- It supports the free rear end of a 160 g motor in a round hull, and holds the end of a lead duct.
- Datum: the motor's rear face, on the hull's axis; y sideways, z up.
- Motor: 35.8 across, centred at z -14, held in front 50 mm ahead. Behind its face stand a bearing boss, 13 across and 2.5 long, and two solder tags at y ±13, each 0.5 x 3.8 and 5.5 long.
- Hull: bore 75.2 just behind the datum, opening 0.5° a side forward. Motor and cradle slide in from the front.
- Duct: rigid tube, 5 across, arriving from the rear at y 17, z 27.5. Two 1.5 mm leads come out of its front end and must return to the tags.
- A battery carrier ends 9 mm behind the datum.
- Knocks, some damp, -30 °C.
- Quantity: 8,000 a year.

Without a rear support the motor would hang from its front face and swing at every knock. One ABS moulding, a disc with a cup, carries it.

The disc is 74.7 across, 0.25 mm a side under the bore, and 1.8 thick. As the bore narrows rearward, it gets close to the wall only at the end of its travel. A chamfer starts it.

The cup is 9 deep. Six ribs inside stand at 35.7 mm at their foot, so the cradle is pushed onto the can and grips without screws. Two slots of 2 x 4.1 mm fit over the tags and set its angle; a 15 mm hole clears the bearing boss.

A socket 10 mm long holds the duct in line. The leads turn round in front of the disc and come back through a 17 mm hole above the motor, wide enough to feed them by hand.

CAD program (build123d, mm):

```python
"""Motor cradle. Drawn from the motor's rear face, on the hull's axis: x here is the brief's y, y is the brief's z, and z points forward. Its cup is pushed onto the can, the motor's tags clock it, and its rim bears in the hull."""

from math import radians, tan
from build123d import *

CAP_L = 31
HULL_L = 358
NOSE_X = CAP_L + HULL_L
AXLE_RISE = 8
SLIGHT_DRAFT = 0.55
CORE_SLOPE, PIN_SLOPE = tan(radians(0.5)), tan(radians(SLIGHT_DRAFT))  # draft of the long cores and of the core pins
BAY_X, BAY_R = 7.3, 37.25
WEB_X = 129
WEB_T = 2.5
GLUE_GAP = 0.2  # across a bonded seat
SPIGOT_L = 12.5
CRUSH_RIBS = 6
CRUSH_W = 1.4
CRUSH_H = 0.2
CROWN_AT = (-6, -22)
MOTOR_R = 17.9
MOTOR_L = 50
MOTOR_BOSS = (13, 3.5)
MOTOR_TAGS = 26
MOTOR_X, MOTOR_Z = NOSE_X - SPIGOT_L, AXLE_RISE + CROWN_AT[1]
CRADLE_X, CRADLE_T, CRADLE_PLAY, CUP_L, CUP_GRIP = MOTOR_X - MOTOR_L, 1.8, 0.25, 9, 0.1
CRADLE_HOLES, CRADLE_HOLE_D = ((0, 21), (-22, 10), (22, 10)), 17
DUCT_AT = (17, 27.5)
DUCT_D = 5
DUCT_SEAT = 12
WAIST_R = BAY_R - (WEB_X - BAY_X) * CORE_SLOPE


def bore_r(x):
    """The hull's bore ahead of the webs, at that distance from its rear face."""
    return WAIST_R + (x - WEB_X - WEB_T) * CORE_SLOPE


def section(*points, plane=Plane.XZ):
    """A closed outline of straight lines."""
    with BuildSketch(plane) as outline:
        Polygon(*points, align=None)
    return outline.sketch


CRADLE_R = bore_r(CRADLE_X - CRADLE_T - CAP_L) - CRADLE_PLAY

with BuildPart() as cradle:
    with BuildSketch():
        Circle(CRADLE_R)
    extrude(amount=-CRADLE_T)
    chamfer(cradle.edges().sort_by(Axis.Z)[0], 0.6)
    with BuildSketch():
        with Locations(*CRADLE_HOLES):
            Circle(CRADLE_HOLE_D / 2)
        with Locations(DUCT_AT):
            Circle((DUCT_D + GLUE_GAP) / 2)
        with Locations((0, MOTOR_Z)):
            Circle(MOTOR_BOSS[0] / 2 + 1)
            with GridLocations(MOTOR_TAGS, 0, 2, 1):
                Rectangle(2, 4.1)
    extrude(amount=-CRADLE_T, mode=Mode.SUBTRACT)
    for (y, z), bore, length in (((0, MOTOR_Z), MOTOR_R + CRUSH_H, CUP_L), (DUCT_AT, (DUCT_D + GLUE_GAP) / 2, DUCT_SEAT - CRADLE_T)):
        slope = length * PIN_SLOPE
        wall = ((bore, 0), (bore + 1.7, 0), (bore + 1.7 - slope, length), (bore + slope + 0.4, length), (bore + slope, length - 1))
        revolve(section(*wall, plane=Plane((y, z, 0), x_dir=(1, 0, 0), z_dir=(0, -1, 0))), Axis((y, z, 0), (0, 0, 1)))
    with BuildSketch():  # ribs grip the can
        with Locations((0, MOTOR_Z)):
            with PolarLocations(MOTOR_R + CRUSH_H, CRUSH_RIBS):
                Rectangle(1, CRUSH_W)
            Circle(MOTOR_R - CUP_GRIP / 2, mode=Mode.SUBTRACT)
    extrude(amount=CUP_L - 1, taper=SLIGHT_DRAFT)

result = cradle.part
```
